- Holds 30 L of crop spray in a drone; lifts out upward. 2,000 a year.
- Datum: centre of the frame's top plane; x forward, z up.
- Opening: y = ±152, front at x = 248; a battery starts at x = −141.
- Four seats: pads 38 mm long, tops at z = 19, centred at x = 130 and −63, y = ±163, between ears 9 mm high. They must also locate the tank lengthwise.
- Upright guide faces pass x = 197 and −110 at y = ±119, at 37° to x.
- Filler: S100 × 8 cap at x = 15, 84 mm mouth.
- Lower rear wall, 21.8° from upright: outlet (32 mm hole) at z = −316, float switch (22 mm) at −274, pump screws at y = ±72, z = −313 and −283.
- Rear wall, x = −62: meter screws at y = ±30, z = −201; driver screws at y = −96 and −40, z = −125.
- Screws are M4 and must not leak. Load: up to 230 N on a front seat.

A large, closed, chemical-proof vessel in 2,000 a year suits rotational moulding in HDPE, with a 3 mm wall and well-rounded edges. Neck and thread are moulded on.

The body narrows below the frame to pass the opening and widens above it to 328 mm, so that its shoulders rest on the seats. Hollow arched lugs straddle the pads with about 1.4 mm of play fore and aft, since their feet are rounded. The upright corners are bevelled at 37° and clear the guides by about 1.5 mm. Lengthwise they would meet the guides after 1.5 / sin 37° = 2.5 mm, so the lugs reach the pads first, and the seats locate the tank. That is why each lug's outer leg stands so close to its pad: with its inner face 2.5 mm further out, the play would be about 3.9 mm, and the guides would stop the tank 1.4 mm before the seats could. The program draws the wall behind these faces 5.5 mm thick, for simplicity; the mould shapes only the outside, and the wall follows it at about 3 mm.

The belly slopes down to the outlet near its lowest rear edge, so little liquid stays behind. Level marks end at 30 L, with air above.

Every M4 screw gets a blind pocket for a heat-set insert. The wall closes behind it, so no screw hole reaches the liquid. Only the mouth, the outlet and the float switch's port are cut through, in a jig after moulding.

CAD program (CadQuery, mm):

```python
"""Tank. The wall closes over each insert, so that no screw hole reaches the liquid."""

import math
import cadquery as cq

BOTH = (-1, 1)
CORNERS = [(1, -1), (1, 1), (-1, -1), (-1, 1)]  # signs of x and y
FRAME_Z = 618
FRAME_H = 50
FRAME_TOP = FRAME_Z + FRAME_H / 2
TANK_WALL = 3
TANK_R = 10
TANK_CREASE_R = 2
TANK_TOP = 800
TANK_BACK = -62
SHOULDER_Y = 164
SHOULDER_Z = 662
SHOULDER_X = {1: 135, -1: -73}
TANK_BLOCKS = [
    ([(TANK_BACK, 700), (TANK_BACK, 407), (-18, 297), (187, 339), (233, 500), (233, 700)], 130,
     [[(-18, 95, 297), (187, 95, 339), (-18, 130, 321)], [(233, 90, 0), (233, 90, 1), (180, 130, 0)], [(TANK_BACK, 112, 0), (TANK_BACK, 112, 1), (-50, 130, 0)]]),
    ([(-40, 612), (-40, 452), (-1, 352), (110, 360), (172, 380), (172, 612)], 138, []),
    ([(-22, 568), (-22, 458), (12, 384), (107, 384), (107, 568)], 141, []),
    ([(-126, 705), (-126, 600), (-52, 545), (-10, 580), (-10, 705)], 133, [[(-126, 105, 0), (-126, 105, 1), (-89, 133, 0)]]),
    ([(-130, SHOULDER_Z), (239, SHOULDER_Z), (236, 738), (118, TANK_TOP), (-98, TANK_TOP), (-130, 760)], SHOULDER_Y,
     [[(SHOULDER_X[1], SHOULDER_Y, 0), (SHOULDER_X[1], SHOULDER_Y, 1), (239, 92, 0)], [(SHOULDER_X[-1], SHOULDER_Y, 0), (SHOULDER_X[-1], SHOULDER_Y, 1), (-130, 121, 0)],
      [(0, SHOULDER_Y, 772), (1, SHOULDER_Y, 772), (0, 136, TANK_TOP)]])]
NECK_X, NECK_D, NECK_PITCH, NECK_ROOT, NECK_H, MOUTH_D = 15, 100, 8, 94, 27, 84  # buttress thread S100 x 8
THREAD_Z, THREAD_RIDGE = 7, (4.4, 2)  # its start; its width at root and crest
SCOOP_X, SCOOP_Y, SCOOP_Z, SEAM_X = 218, 48, (478, 630), 23
LEVEL_X, LEVEL_MARKS = 45, [(141, 405), (141, 476), (141, 543), (SHOULDER_Y, 709)]  # half width and height at 5, 10, 15 and 30 L; above lies air
SPIGOT_WALL = 4
PUMP_AT, TANK_SLOPE = (-53, 0, 283), math.degrees(math.atan2(44, 110))
SLOPE_X = 35 * math.cos(math.radians(TANK_SLOPE)) + 14 * math.sin(math.radians(TANK_SLOPE))  # from the pumps' axis to the tank's sloping wall
OUTLET_Z = 32
OUTLET_BORE = 24
PUMP_FOOT_Y = 72
PUMP_BRACKET_Z = (36, 68)
INSERT_D, INSERT_L = 8, 11  # barbed, knurled inserts are pressed hot into blind moulded pockets
NUT_FLANGE = 1.8
FLOAT_Z = 78
FLOAT_HOLE = 22
METER_AT = (0, 442)
METER_EARS = 30
PLUG_AT = (-68, 518)
PLUG_EARS = 28
ARCH_LEG, ARCH_WING, ARCH_FOOT, ARCH_LINTEL, ARCH_PROUD, ARCH_R = (-67, -44), {1: (17, 35), -1: (12, 30)}, 12, (31, 59), 5.5, 5
ARCH_STOP = 2.5  # brings the outer legs nearer to the seats' pads, which stop the tank lengthwise before its corners meet the guides
ARCH_DIMPLE_X, ARCH_DIMPLE_Z = (-54, -19), 49

# places on the finished tank, whose origin is at the frame's top
PUMP_FRAME = cq.Location((PUMP_AT[0], PUMP_AT[1], PUMP_AT[2] - FRAME_TOP), (0, 1, 0), -TANK_SLOPE)


def sloping_wall(y, z):
    """On the tank's sloping wall, in the pumps' frame: z outward."""
    return PUMP_FRAME * cq.Location(cq.Plane((SLOPE_X, y, z), (0, 1, 0), (-1, 0, 0)))


def back_wall(y, z):
    """On the tank's rear wall: z rearward, y up."""
    return cq.Location(cq.Plane((TANK_BACK, y, z - FRAME_TOP), (0, -1, 0), (-1, 0, 0)))


FLOAT_PLACE, OUTLET_PLACE = (sloping_wall(0, z) for z in (FLOAT_Z, OUTLET_Z))
NECK_PLACE = cq.Location((NECK_X, 0, TANK_TOP - FRAME_TOP))
TANK_NUTS = ([sloping_wall(sy * PUMP_FOOT_Y, z) for sy in BOTH for z in PUMP_BRACKET_Z]
             + [back_wall(*at) * cq.Location((b * ears, 0, 0)) for at, ears in ((METER_AT, METER_EARS), (PLUG_AT, PLUG_EARS)) for b in BOTH])


def group(shapes):
    return cq.Workplane().newObject(list(shapes))


def outline(corners):
    """A wire through corners (x, y) or (x, y, radius)."""
    face = cq.Face.makeFromWires(cq.Wire.makePolygon([cq.Vector(c[0], c[1], 0) for c in corners], close=True))
    for x, y, radius in (c for c in corners if len(c) == 3):
        corner = min(face.Vertices(), key=lambda v: (v.Center() - cq.Vector(x, y, 0)).Length)
        face = face.fillet2D(radius, [corner])
    return face.outerWire()


def turned(profile):
    """Revolves a profile of (radius, z) about z."""
    return cq.Workplane("XZ").placeSketch(cq.Sketch().face(outline(profile))).revolve(360, (0, 0, 0), (0, 1, 0))


def faceted(side_view, half_width, facets, inset=0):
    """A block with flat facets, each set in by inset."""
    middle = cq.Vector(sum(x for x, _ in side_view), 0, sum(z for _, z in side_view)) * (1 / len(side_view))
    triples = [[(a[0], 0, a[1]), (b[0], 0, b[1]), (a[0], 1, a[1])] for a, b in zip(side_view, side_view[1:] + side_view[:1])]
    triples += [[(x, y * b, z) for x, y, z in facet] for facet in [[(0, half_width, 0), (1, half_width, 0), (0, half_width, 1)], *facets] for b in BOTH]
    block = cq.Workplane("XY", origin=middle.toTuple()).box(900, 900, 900)
    for a, b, c in ([cq.Vector(*p) for p in triple] for triple in triples):
        normal = (b - a).cross(c - a).normalized()
        normal = normal * math.copysign(1, normal.dot(a - middle))
        block = block.cut(cq.Workplane(cq.Plane(a - normal * inset, b - a, normal)).rect(4000, 4000).extrude(2000))
    return block.solids().val()


def rounded(core, radius):
    """The core grown by a radius, which rounds its edges."""
    shells = core.shell([], radius).Shells()
    return cq.Solid.makeSolid(max(shells, key=lambda shell: shell.Area()))


def creases(body):
    """Selects the edges at which faces meet at an angle."""
    shape = body.val()
    edges = []
    for edge in shape.Edges():
        normals = [face.normalAt(edge.positionAt(0.5)) for face in edge.ancestors(shape, "Face").Faces()]
        if normals[0].getAngle(normals[-1]) > math.radians(3):
            edges.append(edge)
    return body.newObject(edges)


def arched_lug(shoulders, sx, wall):
    """On the left shoulder's front or rear corner; it is drawn from the mould sideways."""
    (inner, near), (far, outer), (under, top) = ARCH_LEG, ARCH_WING[sx], ARCH_LINTEL
    if not wall:  # the room is drawn without this step, though the moulded wall follows it
        far -= ARCH_STOP
    r = ARCH_R + TANK_WALL
    arch = [(inner, ARCH_FOOT, r), (near, ARCH_FOOT, r), (near, under, 8), (far, under, 10), (far, ARCH_FOOT, r), (outer, ARCH_FOOT, r), (outer, top - 8, 8), (6, top, 20), (inner, top, r)]
    section = outline([(sx * x, y, radius) for x, y, radius in arch[::sx]])
    if wall:
        section = section.offset2D(-wall, "arc")[0]
    lug = (
        cq.Workplane("XZ", origin=(SHOULDER_X[sx], 100, FRAME_TOP))
        .placeSketch(cq.Sketch().face(section))
        .extrude(-100)
        .intersect(cq.Workplane(obj=rounded(shoulders, TANK_R + ARCH_PROUD - wall)).translate((0, 0, -3 * TANK_R)))
    )
    return creases(lug).filter(lambda edge: edge.positionAt(0.5).y > 110).fillet(ARCH_R - wall)


def tank_body(wall=0):
    """The tank's outside, or with a wall the room inside it, as it leaves the mould."""
    cores = [faceted(*block, inset=TANK_R) for block in TANK_BLOCKS]
    belly, panel, plaque, haunch, shoulders = (rounded(core, TANK_R - wall) for core in cores)
    lugs = [arched_lug(cores[-1], sx, wall).val() for sx in BOTH]

    lower = cq.Workplane(obj=plaque).union(group([belly, panel]))
    lower = creases(lower).fillet(TANK_CREASE_R + wall)
    upper = cq.Workplane(obj=shoulders).union(group([belly, haunch]))
    upper = creases(upper).fillet(TANK_CREASE_R + wall)

    scoop = (
        cq.Workplane("YZ", origin=(SCOOP_X - wall, 0, sum(SCOOP_Z) / 2))
        .rect(2 * (SCOOP_Y + wall), SCOOP_Z[1] - SCOOP_Z[0] + 2 * wall)
        .extrude(60)
        .edges()
        .fillet(6 + wall)
    )
    body = lower.union(upper).cut(scoop)
    body = (
        creases(body)
        .filter(lambda edge: edge.positionAt(0.5).x > SCOOP_X and abs(edge.positionAt(0.5).y) < SCOOP_Y + 5)
        .fillet(TANK_WALL + 3 - wall)
    )
    body = body.union(group(lugs + [lug.mirror("XZ") for lug in lugs]))
    body = creases(body).filter(lambda edge: edge.positionAt(0.5).z > FRAME_TOP).fillet(TANK_CREASE_R + wall)
    return body.translate((0, 0, -FRAME_TOP))


def half_turns(section, count):
    """A thread's ridge, from its section (radius, z)."""
    path = cq.Workplane(obj=cq.Wire.makeHelix(NECK_PITCH, NECK_PITCH / 2, NECK_ROOT / 2))
    half = cq.Workplane("XZ").polyline(section).close().sweep(path, isFrenet=True, transition="transformed")
    return [half.rotate((0, 0, 0), (0, 0, 1), 180 * n + 90).translate((0, 0, n * NECK_PITCH / 2)).val() for n in range(count)]


def neck_ridge():
    root, crest = THREAD_RIDGE
    return half_turns([(NECK_ROOT / 2 - 0.5, THREAD_Z), (NECK_D / 2, THREAD_Z), (NECK_D / 2, THREAD_Z + crest), (NECK_ROOT / 2 - 0.5, THREAD_Z + root)], 3)


def tank_outside():
    """With the filler neck, the level marks on the left side, the seams and the dimples in the lugs."""
    r = NECK_ROOT / 2
    neck = turned([(0, NECK_H), (r, NECK_H), (r, 2), (r + 3, -1), (0, -1)]).union(group(neck_ridge()))
    outside = tank_body().union(group([neck.val().moved(NECK_PLACE)]))
    for y, z in LEVEL_MARKS:
        side = cq.Plane((LEVEL_X, y, z - FRAME_TOP), (1, 0, 0), (0, 1, 0))
        outside = outside.union(cq.Workplane(side).slot2D(36, 3).extrude(0.7, taper=30))
    for b in BOTH:
        seam = cq.Workplane("XZ", origin=(SEAM_X, -b * SHOULDER_Y, (30 + 124) / 2)).rect(1.2, 124 - 30).extrude(b * 0.3)
        outside = outside.union(seam)
    dimples = [
        cq.Solid.makeCylinder(2, 0.6, cq.Vector(SHOULDER_X[sx] + sx * x, sy * (SHOULDER_Y + ARCH_PROUD), ARCH_DIMPLE_Z), cq.Vector(0, -sy, 0))
        for sx, sy in CORNERS for x in ARCH_DIMPLE_X
    ]
    return outside.cut(group(dimples))


def tank_holes():
    spots = [(FLOAT_PLACE, FLOAT_HOLE), (OUTLET_PLACE, OUTLET_BORE + 2 * SPIGOT_WALL), (NECK_PLACE * cq.Location((0, 0, NECK_H)), MOUTH_D)]
    return group(cq.Solid.makeCylinder(d / 2, TANK_WALL + 2, cq.Vector(0, 0, 0), cq.Vector(0, 0, -1)).moved(place) for place, d in spots)


def tank_inserts():
    blank = insert_blank().val()
    return group(blank.moved(place) for place in TANK_NUTS)


def insert_blank():
    r = INSERT_D / 2
    # the barbs and the knurl that the wall melts round are not drawn
    return turned([(0, NUT_FLANGE), (r + 1, NUT_FLANGE), (r + 1, 0), (r, 0), (r, -INSERT_L, r - 0.2), (0, -INSERT_L)])


r, end = INSERT_D / 2 + TANK_WALL - 0.1, -INSERT_L - TANK_WALL
boss = turned([(0, -1), (r + 2.5, -1), (r + 2.5, 0.1 - TANK_WALL), (r, 0.1 - TANK_WALL, 1.8), (r, end, r - 0.1), (0, end)]).val()

r, top = NECK_ROOT / 2 - TANK_WALL + 0.3, NECK_H - TANK_WALL
throat = turned([(0, top), (r, top, 1.5), (r, -TANK_WALL, 5), (r + 6, -TANK_WALL), (r + 6, -TANK_WALL - 1), (0, -TANK_WALL - 1)]).val()

tank = (
    tank_outside()
    .cut(tank_body(TANK_WALL))
    .cut(group([throat.moved(NECK_PLACE)]))
    .union(group(boss.moved(place) for place in TANK_NUTS))
    .cut(tank_inserts())
    .cut(tank_holes())
)

result = tank
```
